- The job: carry part of a painting machine's roof beside the loading opening, edge a gauge panel, and hold an emergency stop button.
- It continues a plumb upright, 47.625 wide and 95.25 deep, from a joint centred 684.4 mm above the floor. From there it leans back 10.5°.
- It ends under a level plate at 1,642.5 mm.
- The button is a standard 22 mm size and reaches 30 mm behind its face. It looks left, toward the operator, 620 mm up the slope from the joint. Its cable arrives from the right.
- The gauge panel's edge lies on the right face, on 1 mm washers, and reaches 34 mm back from the front. It is fixed with M5 screws 21 mm behind the front, 120 and 900 mm up the slope.
- Up to 1 kN down; paint mist; 30 pieces yearly.

Keeping the 47.625 by 95.25 mm tube of the upright below gives a clean joint and a narrow post beside the opening. It is S235 with a 3 mm wall, sawn with two different mitres. The foot is cut at 5.25°, half the bend, to match the lower piece. The head is cut at the full 10.5°, so that it meets the level plate flat. The centre line is 974 mm long.

Inside, the tube is 41.6 mm wide, which takes the button's 30 mm. The left wall has a 22.5 mm hole for it. A closed tube would leave no way to its nut, so a 50 mm hole faces it in the right wall. The nut and the cable both go in there, and a snap grommet then guards the cable from the steel edge. Both holes are centred 62.6 mm behind the front. That leaves 3.6 mm between the large one and the panel's edge, of which the grommet's rim takes 3 mm.

Two 7 mm holes, 120 and 900 mm up the right face, take rivet nuts for the panel. The tube is drilled in a jig and powder coated after welding.

CAD program (CadQuery, mm):

```python
"""Upper mullion, drawn upright: the origin is the centre of the joint, z runs up the slope and y toward the back."""

import math
import cadquery as cq


def tan(degrees):
    return math.tan(math.radians(degrees))


CAP_PLATE = 9.53
THICK_PLATE = 12.7
RIVET_NUT_D = 7
HEIGHT = 1760
DECK = 680
LEAN = 10.5
TUBE, HALF_TUBE, WALL, CORNER = 95.25, 47.625, 3, 6
POST_TOP = HEIGHT - TUBE - THICK_PLATE - CAP_PLATE
MITRE_RISE = TUBE / 2 * tan(LEAN / 2)
KINK_Z = DECK + MITRE_RISE
POST_LENGTH = (POST_TOP - KINK_Z) / math.cos(math.radians(LEAN))
PANEL_SCREW_IN = 21  # from the outer face of a tube
POST_HOLE = 50
GAUGE_PANEL_SCREWS_Z = (120, 900)
MULLION_STOP = (15, 620)  # the stop button's place (y, z) on the left face, 15 behind the centre line


def tube(width, height, start, end, wall=WALL, radius=CORNER):
    section = cq.Workplane("XY", origin=(0, 0, start))
    outer = section.rect(width, height).extrude(end - start).edges("|Z").fillet(radius)
    inner = (
        section.rect(width - 2 * wall, height - 2 * wall)
        .extrude(end - start)
        .edges("|Z")
        .fillet(radius - wall)
    )
    return outer.cut(inner)


def leaning_post(width):
    side_view = (
        cq.Workplane("YZ")
        .polyline([
            (-TUBE, -TUBE * tan(LEAN / 2)),
            (TUBE, TUBE * tan(LEAN / 2)),
            (TUBE, POST_LENGTH + TUBE * tan(LEAN)),
            (-TUBE, POST_LENGTH - TUBE * tan(LEAN)),
        ])
        .close()
        .extrude(width, both=True)
    )
    return tube(width, TUBE, -20, POST_LENGTH + 20).intersect(side_view)


left_face = cq.Workplane("YZ", origin=(-HALF_TUBE / 2, 0, 0))
right_face = cq.Workplane("YZ", origin=(HALF_TUBE / 2, 0, 0))

rivet_holes = (
    right_face.pushPoints([(PANEL_SCREW_IN - TUBE / 2, z) for z in GAUGE_PANEL_SCREWS_Z])
    .circle(RIVET_NUT_D / 2)
    .extrude(-WALL)
)
stop_hole = left_face.center(*MULLION_STOP).circle(22.5 / 2).extrude(WALL)  # IEC 60947-5-1 size D22
mullion_hole = right_face.center(*MULLION_STOP).circle(POST_HOLE / 2).extrude(-WALL)

result = leaning_post(HALF_TUBE).cut(rivet_holes).cut(stop_hole).cut(mullion_hole)
```
